- The front guard rail of a roll-out work platform.
- It drops into two upright square sockets, 33 mm wide inside, 924 mm apart between centres. Their tops are 295 mm above the platform floor, which is the datum. An M8 bolt crosses each socket, front to back, at 225 mm.
- The top must be at least 1,100 mm above the floor.
- A mid rail is welded between the uprights at 600 mm.
- A work lamp stands on top, 277 mm right of centre, on an M8 stud 45 mm long. Its nut must be tightened without denting the rail.
- Load: 500 N forward at the top, anywhere along it.
- It is leaned on, knocked and taken off for transport. 1,000 a year.

One tube bent into a hoop has no welded top corners to crack or catch a sleeve. I use 32 x 32 x 2 mm S355 square tube, which slides into the 33 mm sockets, with two bends of 100 mm radius, about three times its width.

The top tube's axis is at 1,090 mm, so its upper face is at 1,106 mm. The legs end 145 mm above the floor and so sit 150 mm deep in the sockets. Holes of 9 mm take the cross bolts.

The worst push is at a corner. If one leg takes all 500 N, the lever down to the socket's top is 795 mm, and the stress is about 190 MPa. S235 would have little left; S355 has a good margin.

For the lamp, a 9 mm hole goes through both walls, and the top wall is opened to 12.2 mm. A 12 mm sleeve drops in and stands on the lower wall, so the nut clamps against the sleeve and does not crush the tube.

The model, in OpenSCAD:

```openscad
// Front rail.

$fn = 96;

SIDES = [-1, 1];  // left, right
RAIL = 32;
RAIL_R = 100;
RAIL_H = 1090;
SOCKET_GRIP = 150;
SOCKET_BOLT = 70;
SHORT = 290;
FRONT_Y = 462;
EXT_LIFT = 5;
LAMP_Y = 277;
EXT_LEG = EXT_LIFT + SHORT - SOCKET_GRIP;
eps = 0.01;

function bolt_height(leg) = leg + SOCKET_GRIP - SOCKET_BOLT;

module rounded(w, h, r) {
    offset(r = r, $fn = 96)
        square([w - 2 * r, h - 2 * r], center = true);
}

module hollow(w, h, wall) {
    difference() {
        rounded(w, h, 2 * wall);
        rounded(w - 2 * wall, h - 2 * wall, wall);
    }
}

// The wider holes in one wall of a tube: the bolt clamps a sleeve of that diameter against the other.
module sleeve_holes(d, places) {
    for (p = places)
        translate(p)
            cylinder(d = d + 0.2, h = 8, center = true);
}

// One leg and the bend above it, at +y.
module leg_and_bend() {
    translate([0, FRONT_Y, EXT_LEG])
        linear_extrude(height = RAIL_H - RAIL_R - EXT_LEG + eps)
            hollow(RAIL, RAIL, 2);
    translate([0, FRONT_Y - RAIL_R, RAIL_H - RAIL_R])
        rotate([90, 0, 90])
            rotate_extrude(angle = 90, $fn = 360)
                translate([RAIL_R, 0])
                    hollow(RAIL, RAIL, 2);
}

module rail() {
    for (s = SIDES)
        rotate(90 * (1 - s))
            leg_and_bend();
    translate([0, 0, RAIL_H])
        rotate([90, 0, 0])
            linear_extrude(height = 2 * (FRONT_Y - RAIL_R + eps), center = true)
                hollow(RAIL, RAIL, 2);
}

module socket_bolts() {
    for (s = SIDES)
        translate([0, s * FRONT_Y, bolt_height(EXT_LEG)])
            rotate([0, 90, 0])
                cylinder(d = 9, h = RAIL + 2 * eps, center = true);
}

module lamp_bolt() {
    translate([0, LAMP_Y, RAIL_H])
        cylinder(d = 9, h = RAIL + 2 * eps, center = true);
}

module lamp_sleeve() {
    translate([0, 0, RAIL_H + RAIL / 2])
        sleeve_holes(12, [[0, LAMP_Y, 0]]);
}

difference() {
    rail();
    socket_bolts();
    lamp_bolt();
    lamp_sleeve();
}
```
